A hydraulic power pack needs an oil tank that stands on a steel deck. This part forms its floor and its front and rear ends; two flat side walls and a top are joined to it.

- Contents: 70 L of oil, with about a fifth of the volume left as air.
- Room: 780 mm long, 240 mm wide over the side walls, 670 mm high.
- Suction: a 44 mm spigot through the front end, 177.5 mm above the tank's underside and 30 mm left of the middle, level with the pump's inlet.
- Drain: an M16 socket under the floor, 200 mm behind the centre and 87 mm right of it, above a hole in the deck.
- Oil up to 75 °C; the machine shakes on its tracks.
- 40 a year.

Floor and ends in one folded strip leave no seam across the bottom, where a leak would empty the tank. The strip is 3.04 mm S235 sheet, laser cut with its two holes and folded twice into a U.

The U is 680 mm long, 620 mm high and 213.9 mm wide. Inside that is 213.9 × 673.9 × 617 mm³, or 89 L, so 70 L leaves a fifth for air. It is longer than high on purpose: while the second end is folded, the first swings over toward the press, and it clears the ram only if it is shorter than the floor.

The 10 mm inside bends are easy to wipe clean. The suction hole is 44.4 mm, for the spigot to be pushed in and welded. The drain hole is 17.5 mm, and the socket is welded over it from below, so no rim stands up inside to hold back dirt.

CAD program (build123d, mm):

```python
"""Tank shell."""

from functools import cache
from build123d import *

T3 = 3.04
T8 = 7.94
T25 = 25.4
CLEAR = {3: 3.4, 6: 6.6, 8: 9, 10: 11, 12: 13.5, 16: 17.5, 20: 22}  # clearance holes
WELD_FIT = 0.4
DECK_Z = 451
MOTOR_H = 160
MOTOR_Z = DECK_Z + T25 + MOTOR_H
TANK_W = 220
TANK_L = 680
TANK_H = 620
TANK_BEND = 10
DRAIN_AT = (-87, 200)
TANK_PORT = (30, MOTOR_Z - DECK_Z - T8)
SPIGOT_D = 44


def outline(*corners, on=Plane.XY):
    """A closed outline; a corner (x, y, r) is rounded."""
    with BuildSketch(on) as sketch:
        Polygon(*[corner[:2] for corner in corners], align=None)
        for x, y, r in (corner for corner in corners if len(corner) > 2 and corner[2]):
            fillet(sketch.vertices().sort_by_distance((x, y, 0))[0], r)
    return sketch.sketch


def folded(path, t, r, on=Plane.XY):
    """The section of a bent sheet that lies left of path; r, or a corner's third number, is the inside radius."""
    points = [Vector(*corner[:2]) for corner in path]
    ways = [(b - a).normalized() for a, b in zip(points, points[1:])]
    near, far = [], []
    for corner, point, before, after in zip(path, points, ways[:1] + ways, ways + ways[-1:]):
        shift = Vector(-before.Y - after.Y, before.X + after.X) * (t / (1 + before.dot(after)))
        turn, inside = before.cross(after).Z, corner[2] if len(corner) > 2 else r
        radii = (0, 0) if abs(turn) < 1e-9 else (inside + t, inside) if turn > 0 else (inside, inside + t)
        near.append((point.X, point.Y, radii[0]))
        far.append((point.X + shift.X, point.Y + shift.Y, radii[1]))
    return outline(*near, *reversed(far), on=on)


def discs(d, points=((0, 0),), on=Plane.XY):
    with BuildSketch(on) as sketch:
        with Locations(*points):
            Circle(d / 2)
    return sketch.sketch


def lengthwise(y):
    """The upright plane at y: its x is x, its y is z, and it faces -y."""
    return Plane.XZ.offset(-y)


def crosswise(x):
    """The upright plane at x: its x is y, its y is z, and it faces +x."""
    return Plane.YZ.offset(x)


def cut(sketch, depth):
    extrude(sketch, amount=depth, mode=Mode.SUBTRACT)


@cache
def make_tank_shell():
    path = ((-TANK_L / 2, TANK_H), (-TANK_L / 2, 0), (TANK_L / 2, 0), (TANK_L / 2, TANK_H))
    with BuildPart() as shell:
        extrude(folded(path, T3, TANK_BEND, crosswise(T3 - TANK_W / 2)), amount=TANK_W - 2 * T3)
        cut(discs(SPIGOT_D + WELD_FIT, [TANK_PORT], lengthwise(-TANK_L / 2)), -T3)
        cut(discs(CLEAR[16], [DRAIN_AT]), T3)
    return shell.part


result = make_tank_shell()
```
